- The still body of a capping gripper: it carries the spindle and bolts to a lifting slide, so it should be light. Datum: the slide plate's rear face; ahead is toward the fingers.
- Slide plate: 57 mm pilot bore, up to 45 mm thick, four M6 screws from the front on a 76 mm circle.
- Two bearings, 47 mm outside and 12 mm wide: one from 13 to 1 mm behind the datum, one from 40 to 52 mm ahead.
- An M52 × 1.5 ring, entering from behind, clamps the rear bearing forward. A 46.6 × 39.2 mm spring washer, 2.2 mm high, pushes the front one forward.
- Four 10 mm struts with M5 threads end 20 mm behind the datum, on a 40 × 63 mm rectangle. They must be located sideways.
- A turning head starts 53.5 mm ahead.
- Loads: 739 N thrust either way, 420 N belt pull 51.5 mm behind.
- Splashes. 500 a year. Room: a 105 mm circle.

The housing has to line up two bearings, four struts and a pilot, so I turn it from one bar. 6061 keeps it light. It is blasted and left bare: its own oxide resists splashes of water, but not of caustic cleaner.

The flange is 92 mm across and 22 mm thick. The nose is 57 mm for the pilot bore and 53 mm long, which ends it 0.5 mm before the turning head and leaves 5 mm of wall round the front bearing.

Between the 47 mm seats the bore narrows to 41 mm. The rear bearing's thrust, 739 N plus the washer's push, then meets a 3 mm shoulder at about 2 MPa. The front seat starts 2.2 mm behind its bearing, which is the washer's room. A 3 mm relief ends the M52 thread.

The struts stand in seats 10.05 mm wide and 2 mm deep. Their screw heads sit in counterbores 12.5 mm deep, so that the flange's front face lies flat on the slide plate. The four M6 holes go right through.

The model, in CadQuery:

```python
"""Housing. z runs forward from the flange's rear face, 22 mm behind the brief's datum; stations ending in _X count from 170 mm behind that datum."""

import cadquery as cq

EDGE = 0.5  # broken edges and lead-ins
LEAD_IN = 0.3  # at the struts' seats, the nose's end and the 41 mm bore
RELIEF = 3  # width of a thread's relief groove
CLEAR_HOLE = {4: 4.5, 5: 5.5, 6: 6.6}
PLATE_T = 15
CAGE_L, CAGE_W, CAGE_H = 133, 40, 63
STANDOFF_SEAT_D, STANDOFF_SUNK = 10.05, 2  # the seats locate the struts sideways
CAGE_SCREW, CAGE_CBORE_D, CAGE_GRIP = 5, 9.5, 7.5
HOUSING_X, HOUSING_L = PLATE_T + CAGE_L, 75
FLANGE_D, FLANGE_T, FLANGE_CHAMFER = 92, 22, 1
NOSE_D = 57
MOUNT_PCD, MOUNT_SCREW = 76, 6
MAIN_BEARING = (25, 32, 47, 12)  # 6005
HOUSING_BORE, REAR_BEARING_DEEP, FRONT_BEARING_DEEP = 41, 9, 1
BEARING_RING_THREAD = 52
HOUSING_THREAD_L = 7
WAVE_WASHER_HIGH = 2.2
SPACER_L = HOUSING_L - FRONT_BEARING_DEEP - REAR_BEARING_DEEP - 2 * MAIN_BEARING[3]
REAR_BEARING_X = HOUSING_X + REAR_BEARING_DEEP
FRONT_BEARING_X = REAR_BEARING_X + MAIN_BEARING[3] + SPACER_L


def broken(corners):
    """A closed outline of (diameter, z) corners, in which a third number chamfers that corner, as (radius, z) points."""
    points = []
    for k, (d, z, *size) in enumerate(corners):
        if not size:
            points.append((d / 2, z))
            continue
        for other in (corners[k - 1], corners[(k + 1) % len(corners)]):
            way = cq.Vector((other[0] - d) / 2, other[1] - z).normalized() * size[0]
            points.append((d / 2 + way.x, z + way.y))
    return points


HOUSING_OUTSIDE = [(FLANGE_D, 0, FLANGE_CHAMFER), (FLANGE_D, FLANGE_T, FLANGE_CHAMFER), (NOSE_D, FLANGE_T), (NOSE_D, HOUSING_L, LEAD_IN)]
REAR_SHOULDER, FRONT_SHOULDER = REAR_BEARING_DEEP + MAIN_BEARING[3], FRONT_BEARING_X - WAVE_WASHER_HIGH - HOUSING_X
RELIEF_D = BEARING_RING_THREAD + 0.5
HOUSING_INSIDE = [(BEARING_RING_THREAD, 0, EDGE), (BEARING_RING_THREAD, HOUSING_THREAD_L),
                  (RELIEF_D, HOUSING_THREAD_L), (RELIEF_D, HOUSING_THREAD_L + RELIEF), (MAIN_BEARING[2], HOUSING_THREAD_L + RELIEF, EDGE),
                  (MAIN_BEARING[2], REAR_SHOULDER), (HOUSING_BORE, REAR_SHOULDER, LEAD_IN),
                  (HOUSING_BORE, FRONT_SHOULDER, LEAD_IN), (MAIN_BEARING[2], FRONT_SHOULDER), (MAIN_BEARING[2], HOUSING_L, 0.8)]

housing = (
    cq.Workplane("XZ")
    .polyline(broken(HOUSING_OUTSIDE + HOUSING_INSIDE[::-1]))
    .close()
    .revolve(360, (0, 0), (0, 1))
)

# the struts' flat seats; one countersink leads into each seat and into the screw's hole
housing = (
    housing.faces("<Z").workplane(origin=(0, 0, 0))
    .rarray(CAGE_W, CAGE_H, 2, 2)
    .cskHole(CLEAR_HOLE[CAGE_SCREW], STANDOFF_SEAT_D + 2 * LEAD_IN, 90)
    .faces("<Z").workplane(origin=(0, 0, 0))
    .rarray(CAGE_W, CAGE_H, 2, 2)
    .circle(STANDOFF_SEAT_D / 2)
    .cutBlind(-STANDOFF_SUNK)
)

flange_front = cq.Workplane("XY", origin=(0, 0, FLANGE_T))
housing = (
    housing.copyWorkplane(flange_front)
    .rarray(CAGE_W, CAGE_H, 2, 2)
    .circle(CAGE_CBORE_D / 2)
    .cutBlind(-(FLANGE_T - STANDOFF_SUNK - CAGE_GRIP))
    .copyWorkplane(flange_front)
    .polarArray(MOUNT_PCD / 2, 0, 360, 4)
    .hole(MOUNT_SCREW)  # for the machine's slide
)

result = housing
```
